This piece carries the head of a toy robot on top of its chest frame and guides the vertical axle that turns the head 60° to each side. Measured from that axle and from the centre height of the frame's top bar, the bar is 9.8 mm high with its back face 5 mm in front of the axle, and takes two kit pins (6 mm holes with 7.4 mm counterbores, 8 mm apart) at 10 mm to each side; the axle is 5.9 mm across, the head's 8.6 mm hub stands on the part at 24 mm up, an 11 mm clip on the axle lies 5.1 mm down, and a collar panel begins 14.5 mm in front. The head weighs 55 g with its centre up to 30 mm forward, and children will lift the whole 1.2 kg robot by it. Indoors, 10,000 a year.

The head's weight hangs forward and being picked up pulls upwards, so the axle wants two bearings far apart and something for the clip to pull against. A box does both. It is moulded in ABS, 30 mm wide, 19.5 mm deep and 29 mm high, and open at the back so that the core can leave.

The axle passes through 6.1 mm holes in the 2.6 mm top and the 2.2 mm floor, 26.5 mm apart. The head's 0.54 N at 30 mm then loads each bearing with only 0.6 N. The hub stands on the top face, and in a lift the clip pulls up against the floor with 12 N. Two slides form the holes.

Below, the front face lies against the bar, and two 9.2 mm bosses inside take the pins. Above the bar the box steps forward to 10.5 mm in front of the axle, which leaves 4 mm to the collar. The side walls are 1.8 mm.

The model, in CadQuery:

```python
"""Neck block. It guides the neck axle; y is the height above the ground, with the bar's centre at 255, and z points forward from the robot's middle, with the axle at 10."""

import math
import cadquery as cq

SIDES = (1, -1)
DRAFT = 0.6
SLOPE = math.tan(math.radians(DRAFT))
WALL = 1.8
P = 10
HALF = 4.95  # half a beam
HOLE, MOUTH, LAND = 6, 7.4, 4  # pin hole, its counterbore, half the length between the counterbores
FRAME_Y = -2 * P
TOP_Z = 255
COLLAR_Z = 260
NECK = (0, -P, 225)  # a point on the axle, as on the robot, whose y points rearward
NECK_TOP, NECK_HALF, NECK_FRONT, NECK_BACK = 279, 15, -20.5, -1
NECK_PINS = [(s * P, TOP_Z) for s in SIDES]


def prism(half_width, y0, y1, z0, z1, radius=0.8):
    """A rounded block from z0, where it has its size, to z1; it narrows on the way by the draft."""
    sketch = cq.Sketch().rect(2 * half_width, y1 - y0).vertices().fillet(radius)
    return (
        cq.Workplane("XY", origin=(0, (y0 + y1) / 2, z0))
        .placeSketch(sketch)
        .extrude(z1 - z0, taper=DRAFT)
    )


def turned(profile, spots):
    """Revolves a profile of (diameter, z) about the z axis through each spot."""
    rim = [(d / 2, z) for d, z in profile]
    solid = (
        cq.Workplane("XZ")
        .polyline([(0, rim[0][1]), *rim, (0, rim[-1][1])])
        .close()
        .revolve(360, (0, 0), (0, 1))
        .val()
    )
    return cq.Workplane("XY").pushPoints(spots).eachpoint(lambda loc: solid.moved(loc))


def posts(d, spots, z0, z1):
    """Round bosses or cored holes, d across at z0 and drafted toward z1."""
    return turned([(d, z0), (d - 2 * SLOPE * abs(z1 - z0), z1)], spots)


def pin_holes(spots, z, d=HOLE, out=HALF + 0.1):
    """The kit's hole, centred at z: a waist, and a counterbore at each end for a collar or barb."""
    half = [(d + 2 * SLOPE * LAND, LAND), (MOUTH, LAND), (MOUTH + 2 * SLOPE * (out - LAND), out)]
    profile = [(w, -h) for w, h in half[::-1]] + [(d, 0)] + half
    return turned([(w, z + h) for w, h in profile], spots)


skirt, low = -FRAME_Y - HALF - 0.05, TOP_Z - HALF

neck = prism(NECK_HALF, low, NECK_TOP, -NECK_BACK, -NECK_FRONT)

# the step below the collar, drafted toward the front
step = (
    cq.Workplane("YZ")
    .polyline([
        (low - 5, skirt),
        (COLLAR_Z + 0.1, skirt),
        (COLLAR_Z + 0.1 + SLOPE * (30 - skirt), 30),
        (low - 5, 30),
    ])
    .close()
    .extrude(20, both=True)
)

neck = (
    neck.cut(step)
    .cut(prism(NECK_HALF - WALL, low + 2.2, NECK_TOP - 2.6, -NECK_BACK, skirt - 1.5))
    .cut(prism(NECK_HALF - WALL - 0.2, COLLAR_Z + 2, NECK_TOP - 2.8, skirt - 2, -NECK_FRONT - WALL))
    .union(posts(9.2, NECK_PINS, skirt - 1, skirt - 2 * HALF))
    .cut(pin_holes(NECK_PINS, skirt - HALF))
    .cut(posts(MOUTH + 0.12, NECK_PINS, -NECK_BACK, skirt - 2 * HALF))
)

# the axle's bore
bore = (
    cq.Workplane("XZ", origin=(0, NECK_TOP + 0.1, -NECK[1]))
    .circle((HOLE + 0.1) / 2)
    .extrude(40.1)
)

result = neck.cut(bore)
```
